- Joins a tail panel's spar to the boom it stands on, in an unmanned aircraft.
- Datum: axis of the boom, a round tube 80 mm across.
- The spar is a square tube, 21 mm inside with a 2 mm wall, at right angles to the boom. Its centre line passes 24.7 mm to one side of the boom's axis, and its open end is 59 mm from that axis.
- An M5 screw enters the spar wall farther from the boom's axis, 101 mm along the spar from that axis.
- A cap closes round the other half of the boom. Its two M6 × 35 screws lie 54 mm either side of the axis.
- Load: 200 N across the spar, either way.
- Outdoors; the tail comes off for transport.
- 80 a year.

The foot must grip a round tube and enter a square one that misses its axis. I make it as half a clamp with a tongue growing off-centre from its back.

The tongue is 20 × 20.6 mm and reaches 95 mm into the spar, with 0.4 mm of play in height. The M5 screw draws it against the wall it enters by, which takes up that play. With 200 N acting about 60 mm outside the ring, the stress is 12,000 / 1,414 = 8.5 MPa. Fit sets the size here.

The half ring is 7 mm thick. It stops 1 mm short of the boom's centre plane, so the screws pinch the boom before the faces meet. The ears are tapped M6 through 17 mm.

All of it is one profile, 20 mm thick, so it is milled from 6061, then drilled and anodised against weather.

The part in CadQuery (millimetres):

```python
"""Tail foot. Its tongue points up the tail panel, off the boom's axis toward the outside."""

import math
import cadquery as cq

CUTTER_R = 4.5  # inside corners of milled fittings
PEAK_Z, TAIL_SLOPE, TAIL_SPAN = 1943, 33.5, 1612
TAIL_SPAR = (25, 25, 2)
TONGUE = 95
TAIL_SCREWS = (85, 1570)
BOOM_X = 1380
BOOM_Z = 1000
BOOM_D = 80
CLAMP_T = 20
CLAMP_SCREW_X = 54
CLAMP_EAR = 18
CLAMP_SLIT = 1

TONGUE_TOP = TAIL_SPAR[1] / 2 - TAIL_SPAR[2]  # the screw draws a tongue against this wall of the spar
TONGUE_H = 2 * TONGUE_TOP - 0.4

# the boom's axis as the tail panel sees it
slope = math.radians(TAIL_SLOPE)
FOOT_X = BOOM_X * math.cos(slope) - (BOOM_Z - PEAK_Z) * math.sin(slope)
FOOT_Z = BOOM_X * math.sin(slope) + (BOOM_Z - PEAK_Z) * math.cos(slope)

edge = TONGUE_TOP - FOOT_Z
outer_r = BOOM_D / 2 + 7

ears = (
    cq.Workplane("XY")
    .box(2 * (CLAMP_SCREW_X + 9), 2 * CLAMP_EAR, CLAMP_T)
    .edges("|Z")
    .fillet(3)
)
tongue = (
    cq.Workplane("XY")
    .box(TONGUE_H, FOOT_X - TAIL_SPAN + TONGUE, CLAMP_T, centered=(False, False, True))
    .translate((edge - TONGUE_H, 0, 0))
    .edges("|Z and >Y")
    .fillet(2)
)

# Half a ring with two ears, standing on its slit; the tongue grows from its back.
bore = cq.Workplane("XY").circle(BOOM_D / 2).extrude(CLAMP_T, both=True)
below = cq.Workplane("XY").box(400, 100, 2 * CLAMP_T).translate((0, CLAMP_SLIT - 50, 0))
half = (
    cq.Workplane("XY")
    .circle(outer_r)
    .extrude(CLAMP_T / 2, both=True)
    .union(ears)
    .union(tongue)
    .cut(bore)
    .cut(below)
)

# a cutter's radius where the ears and the tongue meet the ring
half = (
    half.edges("|Z")
    .filter(lambda e: abs(math.hypot(e.Center().x, e.Center().y) - outer_r) < 0.01)
    .fillet(CUTTER_R)
)

ear_holes = (
    cq.Workplane("XZ")
    .pushPoints([(-CLAMP_SCREW_X, 0), (CLAMP_SCREW_X, 0)])
    .circle(6 / 2)
    .extrude(-(CLAMP_EAR + 8))
)
tongue_hole = (
    cq.Workplane("YZ", origin=(0, FOOT_X - TAIL_SCREWS[1], 0))
    .circle(5 / 2)
    .extrude(edge + 2)
)

result = half.cut(ear_holes).cut(tongue_hole)
```
